A wheeled therapy stand needs an upright that guides a height carriage through 300 mm of travel and takes about 45 N m of bending in any direction. Measured from the 5 mm base plate that it stands on, legs 40 mm high surround its foot; the plate offers two M8 screws 40 mm apart, reaching 20 mm in, and a stop plate on top has two M4 screws 28 mm apart. The carriage's two bars face each other 83 mm apart and slide on T-shaped liners with an 8 mm neck and a 14 mm head that reaches 8.1 mm into the upright; the carriage takes up 85 mm of height from its lowest point to the top of its upper liner, and a control box hangs on slot nuts in two lines 40 mm apart; 200 are needed a year.

The carriage needs a straight track on two opposite faces, and the box needs slots on a third. A standard 80 × 40 mm slotted profile in 6063 has all of these, so I saw it to length and machine only threads. With 83 mm between the bars, an 80 mm width leaves 1.5 mm on each side for the liners.

The length follows from the stack: 40 mm of legs, 300 mm of travel and 85 mm of carriage make 425 mm.

The profile's two round cores lie 40 mm apart, so they are tapped M8 from below, 23 mm deep for 20 mm of screw. When the load bends the column across its narrow side, the foot pivots on an edge 20 mm from the screws. They then share 45 / 0.02 = 2,250 N, which is little for two M8. Two smaller cores at the top are tapped M4, 10 mm deep, for the stop plate.

The model, in CadQuery:

```python
"""Column."""

import cadquery as cq

CORE = {4: 3.3, 8: 6.8}
PROFILE, PROFILE_R = 40, 4
GROOVE_W, GROOVE_LIP, GROOVE_DEEP, GROOVE_ROOM = 8.2, 4.5, 12.2, 20
STRIP_W, STRIP_T = 10, 0.8
COLUMN_L, COLUMN_W, COLUMN_CORES = 425, 80, [-20, 20]
COLUMN_THREAD = 23
CAP_SCREWS, CAP_THREAD = [(0, -14), (0, 14)], 10


def groove():
    """Groove 8, open toward +x, with the profile's face at x = 0."""
    half = [(1, STRIP_W / 2 + 0.2), (-STRIP_T, STRIP_W / 2 + 0.2), (-STRIP_T, GROOVE_W / 2), (-GROOVE_LIP, GROOVE_W / 2), (-GROOVE_LIP, GROOVE_ROOM / 2),
            (-6.8, GROOVE_ROOM / 2), (-GROOVE_DEEP, 4.6)]
    return (
        cq.Workplane("XY")
        .polyline(half + [(x, -y) for x, y in half[::-1]])
        .close()
        .extrude(COLUMN_L)
        .edges("|Z")
        .filter(lambda e: e.Center().x < -STRIP_T - 1 and abs(e.Center().y) > GROOVE_W / 2 + 0.1)
        .fillet(1)
    )


column = cq.Workplane("XY").rect(COLUMN_W, PROFILE).extrude(COLUMN_L).edges("|Z").fillet(PROFILE_R)

grooves = [(COLUMN_W / 2, 0, 0), (-COLUMN_W / 2, 0, 180)]
for x in COLUMN_CORES:
    grooves += [(x, PROFILE / 2, 90), (x, -PROFILE / 2, 270)]
for x, y, angle in grooves:
    column = column.cut(groove().rotate((0, 0, 0), (0, 0, 1), angle).translate((x, y, 0)))

corners = (
    cq.Workplane("XY")
    .rarray(COLUMN_W - 10, PROFILE - 10, 2, 2)
    .rect(5, 5)
    .extrude(COLUMN_L)
    .edges("|Z")
    .fillet(1.5)
)
middle = (
    cq.Workplane("XY")
    .polyline([(12, 4), (6, 10), (-6, 10), (-12, 4), (-12, -4), (-6, -10), (6, -10), (12, -4)])
    .close()
    .extrude(COLUMN_L)
    .edges("|Z")
    .fillet(1)
)
column = column.cut(corners).cut(middle)

cores = [(x, 0) for x in COLUMN_CORES]
column = (
    column
    .cut(cq.Workplane("XY").pushPoints(cores).circle(CORE[8] / 2).extrude(COLUMN_L))
    .cut(cq.Workplane("XY").pushPoints(CAP_SCREWS).circle(CORE[4] / 2).extrude(COLUMN_L))
    .cut(cq.Workplane("XY").pushPoints(cores).circle(4).extrude(COLUMN_THREAD))
    .cut(cq.Workplane("XY", origin=(0, 0, COLUMN_L)).pushPoints(CAP_SCREWS).circle(2).extrude(-CAP_THREAD))
)

result = column
```
